We need a replaceable threaded port for the underside of an aluminium vacuum gripper. Users screw G1/8 cup fittings into it again and again, at 2 N m, and take the port itself out to change the dust filter behind it.

Depths are from the gripper's face. The seat has an O-ring gland 13.6 mm across and 1.3 mm deep, which opens to 14 mm at the face, for a 12 × 1 O-ring. An M13 × 0.75 thread follows, down to 6 mm. A 12.25 mm bore ends at 8 mm; it holds a filter 12 × 1 mm and, behind that, a 10 × 1 O-ring, which your part has to press together.

The fitting has a 6 mm stud and an 8 × 1.5 O-ring that seals in the first 2.4 mm of your port. With an accessory plate on, 4 mm is free outside the face. Four per gripper, 6,000 a year.

Repeated screwing would wear threads in aluminium, so this part is stainless 303, turned from bar and threaded inside and out.

The rim is a hexagon, 14 mm across flats and 1.5 mm thick, which a common spanner fits and which stays within the 4 mm outside. It covers the gland's 14 mm mouth and bears on its six corners only, about 12 mm². At 2 N m the thread pulls 2/(0.2 × 0.013) = 770 N, so the corners press with 64 MPa; it shouldn't be tightened harder.

The body reaches 6.2 mm deep. With the 1 mm filter, 0.8 mm is left for the 1 mm O-ring, a squeeze of 20%. That ring takes up tolerances, so the rim always seats.

The fitting's O-ring gets a 10.6 mm gland with a 20 degree lead-in. The wall between the two glands is only 0.7 mm, another reason for steel.

The model, in CadQuery:

```python
"""Port insert."""

import math
import cadquery as cq

G1_8 = (9.73, 0.907)  # ISO 228 G1/8
M13 = (13, 0.75)
LEAD_IN = 0.3
GLAND_D = 10.6
GLAND_H = 2.4
GLAND_MOUTH_D, GLAND_LEAD = 11.3, 20  # lead-in of 20 degrees as in ISO 3601-2
GLAND_LEAD_H = (GLAND_MOUTH_D - GLAND_D) / 2 / math.tan(math.radians(GLAND_LEAD))
INSERT_AF, INSERT_D, INSERT_RIM = 14, 15, 1.5
INSERT_SEAT_H = 8
INSERT_THREAD_L = 5
INSERT_NOSE_D = 11.8
INSERT_RELIEF_D = 12
INSERT_RELIEF_W = 1.3
FILTER_T = 1
FILTER_RING_FITTED = 0.8
INSERT_L = INSERT_SEAT_H - FILTER_RING_FITTED - FILTER_T


def half_section(*points):
    """The sketch (radius, height) of a round piece."""
    return cq.Workplane("XZ").polyline(points).close()


def gland_section():
    """The seat of a fitting's O-ring, with its lead-in."""
    return half_section((0, 0), (GLAND_MOUTH_D / 2, 0), (GLAND_D / 2, GLAND_LEAD_H), (GLAND_D / 2, GLAND_H), (0, GLAND_H))


def insert_rim():
    corner_r = INSERT_AF / 2 / math.cos(math.radians(30))
    corners = [
        (corner_r * math.cos(math.radians(a)), corner_r * math.sin(math.radians(a)))
        for a in range(30, 390, 60)
    ]
    hexagon = cq.Workplane("XY").polyline(corners).close().extrude(-INSERT_RIM)
    return hexagon.intersect(cq.Workplane("XY").circle(INSERT_D / 2).extrude(-INSERT_RIM))


body = half_section(
    (0, 0), (INSERT_RELIEF_D / 2, 0), (INSERT_RELIEF_D / 2, INSERT_RELIEF_W), (M13[0] / 2, INSERT_RELIEF_W),
    (M13[0] / 2, INSERT_THREAD_L - 0.6), (INSERT_NOSE_D / 2, INSERT_THREAD_L),
    (INSERT_NOSE_D / 2, INSERT_L - LEAD_IN), (INSERT_NOSE_D / 2 - LEAD_IN, INSERT_L), (0, INSERT_L),
).revolve(360, (0, 0, 0), (0, 1, 0))
port = cq.Workplane("XY", origin=(0, 0, -INSERT_RIM)).circle(G1_8[0] / 2).extrude(INSERT_RIM + INSERT_L)
gland = gland_section().revolve(360, (0, 0, 0), (0, 1, 0)).translate((0, 0, -INSERT_RIM))

result = (
    insert_rim()
    .union(body)
    .cut(port)  # G1/8 port
    .cut(gland)  # for a fitting used without the plate
)
```
